Fingers and sleeves must stay out of the rope pulley on the left shoulder joint of an exoskeleton, and a slack rope must not jump its groove. Design the cover.

Datum: pulley axis, x backward, y up, z outward. The base plate lies from z 8 to 12, rounded at 40.2 mm in front, with straight sides back to x 67. The pulley is 74 mm across, from z 12.5 to 21, and carries 2 mm ropes. They leave rearward at y ±34, z 16.5, through 8 mm adjusters behind x 67 that must stay reachable. The upper rope runs round the front and under the pulley: with the arm hanging it lies in its groove to 42° behind the lowest point, and with the arm right back to 62°.

Two lugs stand on the plate, x 52 to 67, y 15 to 39 above and below, tops at z 21. The upper one has M3 threads at (56, 19) and (63.5, 19); the rear screw also holds a 7 mm ring terminal. A third M3 screw comes through the plate from behind at (42, −22).

The arm sweeps below z 9. Knocks only, dry hall, visible surface, 20 a year.

This is a visible shell with a pad, a post and a rib inside, at 20 a year, so I have it laser-sintered in PA12, sanded and painted. No draft is needed.

The shell is 85 mm wide with a 2 mm wall, round in front and straight to x 68. Its inside clears the plate's edge by 0.3 mm, and its rim comes down to z 10. That overlaps the plate by 2 mm and closes the gap. The rear is open at the lugs, so the adjusters stay in reach. Open between the lugs as well, it would have a mouth 30 mm wide and 12 mm high, and a finger in it would reach the pulley after 31 mm. So a 2 mm wall stands there, at x 66 to 68 and y −14.7 to 14.7, from the roof down to z 12.3. The widest gap left at the rear is 2.6 mm, over the lower lug. The roof is crowned by 3 mm.

Round the front the wall is thickened inward to 0.6 mm from the pulley's rim. A 2 mm rope cannot pass that gap.

The thickening runs on 20 mm straight back along each side, but there the rim curves away from it: the gap passes 2 mm at x 10 and is 5.6 mm at x 20. With the arm hanging or further back, the upper rope lies in its groove beyond that point, and when slack it could jump out. So a rib stands under the roof there, 37.6 to 39.6 mm from the axis, from 35° to 70° behind the lowest point and down to z 12.3. It starts at 35° to stay clear of the lower rope. Between the thickening and the rib at most 13 mm of the upper rope lies uncovered, held at one end by the thickening and at the other by the rib or its own fixing in the pulley.

A pad under the roof rests on the upper lug, so its two screws clamp solid material. Both heads sit on flat 7.4 mm spot faces, which also fit the ring terminal. A post at (42, −22) takes an M3 insert for the screw from behind.

The model, in OpenSCAD:

```openscad
// Left joint cover.

$fn = 192;
eps = 0.01;

COVER_W = 85;
COVER_L = 68;
COVER_Z = [10, 26];
COVER_CROWN = 3;
COVER_EDGE = 5;
COVER_WALL = 2;
KEEPER_GAP = 0.6;  // round the front the cover keeps the ropes in the pulley's grooves
KEEPER_L = 20;
KEEPER_RIB = [35, 70];  // the rib's ends, in degrees behind the lowest point
REAR_GAP = 0.3;  // play to the plate and the lugs
COVER_SCREWS = [[56, 19], [63.5, 19]];
HIDDEN_SCREW = [42, 22];
CLEAR_M3 = 3.4;
PLATE_Z = [8, 12];
PLATE_L = 67;
LUG_X = 52;
LUG_Y = [15, 39];
LUG_Z = 21;
PULLEY_FLANGE = 74;
COVER_SEAT = COVER_Z[1] - 0.9;  // spot faces under the two bright heads

roof = COVER_Z[1] - COVER_WALL;
hidden = [HIDDEN_SCREW[0], -HIDDEN_SCREW[1]];
keep = PULLEY_FLANGE + 2 * KEEPER_GAP;
low = PLATE_Z[1] + REAR_GAP;
side = LUG_Y[0] - REAR_GAP;

module post(d, z0, z1, at = [0, 0]) {
    translate([at[0], at[1], z0]) cylinder(d = d, h = z1 - z0);
}

module raise(z0, z1) {
    translate([0, 0, z0]) linear_extrude(z1 - z0) children();
}

module oblong(xs, ys, radius) {
    offset(r = radius) offset(delta = -radius)
        translate([xs[0], ys[0]]) square([xs[1] - xs[0], ys[1] - ys[0]]);
}

// Half the cover's section: a crowned top, rounded into the side.
module half_section(inset) {
    half = COVER_W / 2 - inset;
    top = COVER_Z[1] - inset;
    bottom = COVER_Z[0] - inset;
    drop = COVER_CROWN * pow(2 * half / COVER_W, 2);
    crown_r = (half * half + drop * drop) / (2 * drop);
    edge = COVER_EDGE - inset;
    turn = asin((half - edge) / (crown_r - edge));  // where the crown meets the rounded edge
    edge_at = [half - edge, top - crown_r + (crown_r - edge) * cos(turn)];
    polygon(concat(
        [[0, bottom]],
        [for (i = [0:16]) let (a = turn * i / 16)
            [crown_r * sin(a), top - crown_r + crown_r * cos(a)]],
        [for (i = [1:24]) let (a = turn + (90 - turn) * i / 24)
            edge_at + edge * [sin(a), cos(a)]],
        [[half, bottom]]
    ));
}

// Half the cover's section, run straight back and swung round the front.
module cover_body(inset) {
    hull() {
        rotate_extrude() half_section(inset);
        rotate([90, 0, 90]) linear_extrude(COVER_L + inset)
            for (flip = [0, 1]) mirror([flip, 0]) half_section(inset);
    }
}

module bow(wide) {
    circle(d = wide);
    translate([0, -wide / 2]) square([KEEPER_L, wide]);
}

module keeper() {
    intersection() {
        raise(PLATE_Z[1], COVER_Z[1]) difference() {
            bow(COVER_W - COVER_WALL);
            bow(keep);
            translate([KEEPER_L, -COVER_W / 2]) square(COVER_W);
        }
        cover_body(COVER_WALL / 4);
    }
}

module left_joint_cover() {
    difference() {
        union() {
            difference() {
                cover_body(0);
                cover_body(COVER_WALL);
            }
            keeper();
            raise(LUG_Z, roof) oblong([LUG_X, PLATE_L], [LUG_Y[0], LUG_Y[0] + 8], 3);
            post(8, PLATE_Z[1], roof, hidden);
            // keeps the upper rope in its groove with the arm down
            translate([0, 0, low]) rotate(KEEPER_RIB[0] - 90)
                rotate_extrude(angle = KEEPER_RIB[1] - KEEPER_RIB[0])
                    translate([keep / 2, 0]) square([COVER_WALL, roof - low]);
            // keeps fingers out between the lugs
            translate([COVER_L - COVER_WALL, -side, low])
                cube([COVER_WALL, 2 * side, roof + COVER_WALL / 2 - low]);
        }
        // for an M3 insert
        translate([hidden[0], hidden[1], PLATE_Z[1]]) rotate_extrude()
            polygon([[0, -eps], [2, -eps], [2, 7], [0, 7 + 0.3 * 4]]);
        for (at = COVER_SCREWS) {
            post(CLEAR_M3, LUG_Z - eps, COVER_Z[1], at);
            post(7.4, COVER_SEAT, COVER_Z[1] + eps, at);
        }
    }
}

left_joint_cover();
```
